A research drone's motor controller sits inside a plastic pod and sheds up to 25 W, so it needs outside air blown on its fins. That air leaves by a 22 x 5 mm slot on each side of the pod's tail cone, and through the tail boom past the motor. Take as datum a point on the pod's right flank. The middle of the finned top lies 71 mm aft of it, 44 mm inboard and 26 mm lower. The 1.1 mm skin has an opening of 52 x 33 mm with 3 mm corners, centred 2 mm aft of the datum and 0.7 mm below; its long side drops 19° toward the rear. The pod's section there is an oval about 144 mm wide and 156 mm high. Air arrives from ahead at 20 m/s and down to -15 °C. The piece is put in from outside once the pod half is trimmed. We need five a year.

The duct has to point at the fins, so it runs straight toward them, 34° off the airstream; its axis meets the finned top 4 mm aft of the middle. Its bore is 16 x 26 mm with 5 mm corners. If the air ran freely, it would take in about 395 mm² x cos 34° x 20 m/s = 6.5 l/s, which 25 W warms by only 3 K; even a fraction of that flow is enough.

The duct starts 21 mm ahead of the skin along its axis, which puts the middle of the mouth 10 mm out, and ends 26 mm behind the skin on that axis. A 1.2 mm flange follows the pod's curve, laps the opening by 4 mm all round and leaves 0.1 mm for epoxy.

At five a year a mould wouldn't pay, so I print it in PA12 powder as one piece. The ram pressure is slight, so 1.2 mm walls do.

The model, in CadQuery:

```python
"""Air scoop. Blows ram air on the motor controller's fins; the air then leaves by the vents, and through the boom past the motor.

X runs aft from the aeroplane's nose, Y to the right from its middle, Z up; the datum on the flank is at (585, 71.95, 132).
"""

import math
import cadquery as cq

BOND = 0.1  # epoxy line
DRAFT = math.tan(math.radians(1.5))
# station, half width, keel, middle, back
BODY_ROWS = [(460, 69, 58, 133, 208), (520, 72, 55, 133, 210), (620, 72, 55, 133, 212), (730, 72, 55, 134, 213), (820, 71, 55, 134, 214)]
STATIONS = (520, 620, 660)
SCOOP_AT, SCOOP_WAY = (585, 71.95, 132), cq.Vector(0.87, -0.5, -0.3)
SCOOP, SCOOP_WALL, SCOOP_REACH, SCOOP_HOLE = (16, 26), 1.2, (-21, 26), (52, 33)


def curve(rows):
    """A function that runs smoothly through the rows, by their first column, and never overshoots them."""
    keys = [row[0] for row in rows]
    rates = [[(v - u) / (b[0] - a[0]) for u, v in zip(a[1:], b[1:])] for a, b in zip(rows, rows[1:])]
    slopes = [rates[0], *([2 * p * q / (p + q) if p * q > 0 else 0 for p, q in zip(a, b)] for a, b in zip(rates, rates[1:])), rates[-1]]

    def at(key):
        k = max(i for i, start in enumerate(keys[:-1]) if start <= key)
        h = keys[k + 1] - keys[k]
        t = (key - keys[k]) / h
        return [(1 + 2 * t) * (1 - t) ** 2 * a + t * (1 - t) ** 2 * h * p + t * t * (3 - 2 * t) * b + t * t * (t - 1) * h * q
                for a, b, p, q in zip(rows[k][1:], rows[k + 1][1:], slopes[k], slopes[k + 1])]
    return at


body = curve(BODY_ROWS)


def steps(a, b, count):
    return [a + (b - a) * k / count for k in range(count + 1)]


def fullness(x, y, z):
    """1 on the fuselage's skin, less inside it."""
    half, keel, mid, back = body(x)
    height = back - mid if z > mid else mid - keel
    rise = abs(z - mid) + DRAFT * abs(y)
    return math.hypot(y / half, rise / height)


def outward(x, y, z):
    return cq.Vector(
        fullness(x + 0.5, y, z) - fullness(x - 0.5, y, z),
        fullness(x, y + 0.5, z) - fullness(x, y - 0.5, z),
        fullness(x, y, z + 0.5) - fullness(x, y, z - 0.5),
    ).normalized()


def contour(x, depth):
    """Half a cross-section from keel to back, at a depth under the skin, closed along the middle."""
    half, keel, mid, back = body(x)
    points = []
    for k, turn in enumerate(steps(0, math.pi, 20)):
        y, z = half * math.sin(turn) * (k % 20 > 0), -math.cos(turn) * (mid - keel if k < 10 else back - mid)
        for _ in range(3):
            size = fullness(x, y, mid + z)
            y, z = y / size, z / size
        normal = outward(x, y, mid + z)
        shift = depth / (normal.y ** 2 + normal.z ** 2)
        points.append(cq.Vector(x, y - normal.y * shift, mid + z - normal.z * shift))
    skin = cq.Edge.makeSpline(points, parameters=list(range(len(points))))
    return cq.Wire.assembleEdges([skin, cq.Edge.makeLine(points[-1], points[0])])


def hull(depth):
    """The right half of the solid fuselage over a stretch, at a depth under the skin."""
    front, rear = (
        cq.Solid.makeLoft([contour(x, depth) for x in steps(a, b, 4)])
        for a, b in zip(STATIONS, STATIONS[1:])
    )
    return cq.Workplane(obj=front).union(cq.Workplane(obj=rear), clean=False, tol=1e-5)


def rounded(size, margin, radius):
    """A rounded rectangle, grown by a margin."""
    return cq.Sketch().rect(size[0] + 2 * margin, size[1] + 2 * margin).vertices().fillet(radius + margin)


# The flange follows the skin around the scoop's hole
side = cq.Plane(
    origin=(SCOOP_AT[0] + 2, 40, SCOOP_AT[2] - 0.7),
    xDir=(SCOOP_WAY.x, 0, SCOOP_WAY.z),
    normal=(0, 1, 0),
)
flange = (
    cq.Workplane(side)
    .placeSketch(rounded(SCOOP_HOLE, 4, 3))
    .extrude(50)
    .intersect(hull(-BOND - SCOOP_WALL))
    .cut(hull(-BOND))
)

# The duct runs slantwise through the flange
mouth = cq.Workplane(
    cq.Plane(origin=SCOOP_AT, xDir=cq.Vector(0, 0, 1).cross(SCOOP_WAY), normal=SCOOP_WAY)
).workplane(offset=SCOOP_REACH[0])
length = SCOOP_REACH[1] - SCOOP_REACH[0]
duct = mouth.placeSketch(rounded(SCOOP, SCOOP_WALL, 5)).extrude(length)
bore = mouth.placeSketch(rounded(SCOOP, 0, 5)).extrude(length)

result = flange.union(duct).cut(bore)
```
